Liquid thrown off a spinning wafer gathers in a polypropylene bowl and must leave it through the machine's deck.

- The bowl stands on the deck. Its floor is 8 mm thick, with a 20 mm hole for this part; the joint must be permanent and tight.
- The deck is 15 mm thick, with a 40 mm hole round the same axis.
- A hose union for 20 mm pipe, 32 mm across flats, grips the last 16 mm. A spanner must reach it under the deck.
- The bowl is lifted out for washing with the union still on.
- Flow: up to 1.3 L/min of developer, water or resist solvent, by gravity. No puddle may stay at the outlet.
- 60 a year.

The bowl is polypropylene, and a permanent joint that solvent can't loosen is a hot-gas weld, so the pipe must be polypropylene too. A 20 mm pipe with a 2 mm wall, sawn to length, needs no further work.

It is 58 mm long. The upper end is flush with the bowl's floor, because a pipe standing proud would hold back a puddle. The lower end reaches 50 mm below the deck's top, which is 35 mm under the deck. The union takes 16 mm of that, and 19 mm stays free for the spanner.

The 16 mm bore has an area of 201 mm². At 1.3 L/min even a full pipe would flow at only 0.11 m/s, so the liquid runs down the wall and air can pass it.

CAD program (FreeCAD, mm):

```python
"""Drain pipe."""

import FreeCAD as App
import Part
from FreeCAD import Vector

DRAIN_WALL = 2
CUP_DRAIN_D = 20
CUP_PIPE_END = -50

outside = CUP_DRAIN_D
inside = CUP_DRAIN_D - 2 * DRAIN_WALL
span = (CUP_PIPE_END, 8)

base = Vector(0, 0, span[0])
length = span[1] - span[0]

pipe = Part.makeCylinder(outside / 2, length, base)
bore = Part.makeCylinder(inside / 2, length, base)

result = pipe.cut(bore)
Part.show(result)
```
